Sits under a drone's plastic hull, between it and the landing gear, and holds the camera's dampers. Datum: hull axis, at the belly's flat underside.
- Hull: M4 threads at x = ±55, y = ±99 and ±131, and at x = ±72, y = ±28.
- Landing gear: two 12 mm tubes along x at y = ±115, clamped up against this part at x = ±55 by the first eight screws.
- Dampers: four rubber balls at x = ±72, y = ±50. Each snaps into a 12 mm hole in a 1.5 mm edge; its lip is 17 across and stands above this part, in a recess of the hull 19 across and 2.5 deep.
- Keep clear: a vent at (0, −82) and a socket at (0, 82), each up to 20 across.
- Load: a 3 g landing on one skid presses a tube up with about 400 N at one clamp. The camera pulls each damper with 11 N.
- Outdoors; hands reach it when cameras are changed. 60 a year.

Tubes pressed straight onto plastic could dent it, and the dampers need a thin, firm edge. One sheet serves both. The dampers' groove fixes its thickness at 1.5 mm, and I laser cut it from 6061-T6.

Most of the belly needs no metal, so the plate is an open frame. Two rails, 16 mm wide, run from clamp to clamp and bow out from x = 55 to x = 72, where the dampers hang. That leaves the middle free for vent and socket. A 12 mm crossbar backs each landing tube between its clamps.

Round each damper hole the rail widens to a 26 mm eye, which keeps 7 mm of metal about the hole.

A laser's sharp edge would cut rubber and fingers. The frame is too limp to tumble, so its outline and the damper holes get a 0.3 mm chamfer on the mill, from both faces. Then it is anodised.

The part in build123d (millimetres):

```python
"""Belly plate. z = 0 is its underside; its top, at z = 1.5, lies against the hull's belly."""

import math
from build123d import *

CLEAR = {2: 2.4, 2.5: 2.9, 3: 3.4, 4: 4.5}  # clearance holes, by screw size
SHEET = 1.5
ARCH_Y = 115
CLAMP_X = 55
CLAMP_SCREW_Y = 16
CLAMP_SEATS = [(x * CLAMP_X, y * ARCH_Y) for x in (-1, 1) for y in (-1, 1)]
CLAMP_HOLES = [(x, y + dy) for x, y in CLAMP_SEATS for dy in (-CLAMP_SCREW_Y, CLAMP_SCREW_Y)]
RAIL_X, RAIL_KNEE_Y, RAIL_W, CROSSBAR_W, CROSSBAR_ROOT, RAIL_EYE_D, RAIL_EYE_ROOT = 72, 62, 16, 12, 4, 26, 2
RAIL_HOLES = [(x * RAIL_X, y * 28) for x in (-1, 1) for y in (-1, 1)]
EDGE_BREAK = 0.3  # on both faces of the belly plate, wherever a hand or a damper meets its edge
PAYLOAD_SQUARE = 100
DAMPERS = [(x * RAIL_X, y * PAYLOAD_SQUARE / 2) for x in (-1, 1) for y in (-1, 1)]
DAMPER_NECK = 12


def belly_outline():
    """Two rails, which bow out to the dampers, and a crossbar over each landing tube."""
    rail = [(CLAMP_X, ARCH_Y + CLAMP_SCREW_Y), (CLAMP_X, ARCH_Y - CLAMP_SCREW_Y), (RAIL_X, RAIL_KNEE_Y)]
    with BuildSketch(mode=Mode.PRIVATE) as outline:
        with BuildLine():
            FilletPolyline(*rail, *[(x, -y) for x, y in rail[::-1]], radius=RAIL_W)
            offset(amount=RAIL_W / 2)
        make_face()
        mirror(about=Plane.YZ)
        with GridLocations(0, 2 * ARCH_Y, 1, 2):
            Rectangle(2 * CLAMP_X, CROSSBAR_W)
        fillet(outline.vertices().filter_by(lambda v: math.isclose(abs(abs(v.Y) - ARCH_Y), CROSSBAR_W / 2)), CROSSBAR_ROOT)
        with Locations(*DAMPERS):
            Circle(RAIL_EYE_D / 2)
        fillet(outline.vertices().filter_by(lambda v: any(math.isclose(math.dist((v.X, v.Y), at), RAIL_EYE_D / 2, abs_tol=0.01) for at in DAMPERS)), RAIL_EYE_ROOT)
        with Locations(*DAMPERS):
            Circle(DAMPER_NECK / 2, mode=Mode.SUBTRACT)
    return outline.sketch


edge_break = EDGE_BREAK

with BuildPart() as plate:
    extrude(belly_outline(), SHEET)
    if edge_break:
        chamfer(plate.faces().filter_by(Plane.XY).edges(), edge_break)
    with Locations(*CLAMP_HOLES, *RAIL_HOLES):
        Hole(CLEAR[4] / 2)

result = plate.part
```
